- Covers the sensor head on top of a driverless truck's post and carries the camera that looks up at the ceiling to navigate.
- Datum: centre of the head; x across, y backward.
- Head: an upright steel band, 350 × 270 outside, corners R28, open at the top.
- Two steel bars, 8 thick and 20 wide, run front to back at x ±135 with their tops level with the band's. They can be tapped wherever the lid needs it.
- Camera: 380 g, 160 mm across, on an M16 × 1 stem 10 mm long, at (0, 5). It must not shake or tilt in travel.
- A circuit board lies below, so falling dust has to stay out. Service staff take the lid off from above.
- 300 a year.

The camera decides this part, as a lid that drums would blur its picture. I use flat 3 mm S235, which is stiff over the 250 mm between the bars and still leaves 7 mm of the camera's stem for its nut.

The outline repeats the band's, 350 × 270 with R28 corners, so the lid rests on the whole rim and covers the gap against dust. It needs no folded edge.

Four M5 screws go into the bars at (±135, ±100), near the corners and well clear of the camera's 80 mm radius. Their holes are 5.5 mm. The camera's hole is 16.5 mm. Everything is laser cut in one pass, then powder coated black.

The part in OpenSCAD (millimetres):

```openscad
// Head lid, drawn in the truck's place: the head's centre is at x 0, y 340, and the lid's underside at z 2002, above the floor.

$fn = 96;

SHEET = 3;
HEAD_X = 175;
HEAD_Y = [205, 475];
HEAD_TOP = 2002;
HEAD_R = 28;
LID_BAR_X = 135;
RING_LIGHT_Y = 345;
LID_SCREWS = [for (x = [-LID_BAR_X, LID_BAR_X], y = [240, 440]) [x, y]];
STEM_HOLE = 16.5;
CLEAR_M5 = 5.5;

module head_outline() {
    offset(r = HEAD_R)
        offset(delta = -HEAD_R)
            translate([-HEAD_X, HEAD_Y[0]])
                square([2 * HEAD_X, HEAD_Y[1] - HEAD_Y[0]]);
}

module holes(spots, d) {
    for (spot = spots)
        translate(spot)
            circle(d = d);
}

translate([0, 0, HEAD_TOP])
    linear_extrude(height = SHEET)
        difference() {
            head_outline();
            holes(LID_SCREWS, CLEAR_M5);
            holes([[0, RING_LIGHT_Y]], STEM_HOLE);
        }
```
